The battery of a deck-running robot, 134 × 74 mm and 1.55 kg, drops out through a 137 × 77 mm window in the base plate, and this part closes the window and carries the pack on a foam pad. About the window's centre, the plate has M5 threads at 152 × 54 mm pitch. Two nuts, 8.7 mm across and 2 mm high, hang from the plate's underside on the long centre line, 80 mm to each side. That underside is 21.6 mm above the deck; keep everything at least 12 mm clear. It will be the lowest panel of the machine, so litter on the deck scrapes it. Staff change batteries with one hand tool. 1,000 a year.

A flat plate is enough: no bends, no hinge, four screws. It is laser-cut from 5052 and powder coated, 166 × 88 mm, so it overlaps the window by 14.5 mm at the ends and 5.5 mm along the sides.

The pack alone would allow thinner sheet. Even at three times its weight, 46 N over a 152 mm span gives only 5 MPa in 3.42 mm. The thickness is there for the scraping, because a dented hatch would press on the cells. With button heads of 2.8 mm the lowest point is still 15 mm above the deck.

The two hanging nuts would hold the hatch off the plate, so each end has a notch 13 mm wide, which clears them by 2 mm a side and leaves 5 mm of metal beyond the window. All outer corners are rounded for the hands that fit it.

The part in build123d (millimetres):

```python
"""Battery hatch. Carries the pack; it is notched for the two nuts that hang from the base plate.

Its underside lies on z = 0, with the origin below the window's centre.
"""

from build123d import *

BASE_T = 3.42
M5_HOLE = 5.5
HATCH, HATCH_R, HATCH_PITCH, HATCH_NOTCH_W = (166, 88), 12, (152, 54), 13
STRAP_SCREW_X = 80
FAR = 300  # beyond every piece


def span(x0, x1, y0, y1, r=0):
    """A rectangle between two pairs of edges."""
    with BuildSketch() as s, Locations(((x0 + x1) / 2, (y0 + y1) / 2)):
        RectangleRounded(abs(x1 - x0), abs(y1 - y0), r) if r else Rectangle(abs(x1 - x0), abs(y1 - y0))
    return s.sketch


with BuildPart() as p:
    with BuildSketch() as blank:
        RectangleRounded(*HATCH, HATCH_R)
        for s in (-1, 1):
            add(span(s * (STRAP_SCREW_X - HATCH_NOTCH_W / 2), s * FAR, -HATCH_NOTCH_W / 2, HATCH_NOTCH_W / 2, 4), mode=Mode.SUBTRACT)
        fillet(blank.vertices().filter_by(lambda v: abs(v.X) > STRAP_SCREW_X and abs(v.Y) < HATCH_NOTCH_W), 2)
    extrude(amount=BASE_T)
    with GridLocations(*HATCH_PITCH, 2, 2):
        Hole(M5_HOLE / 2)

result = p.part
```
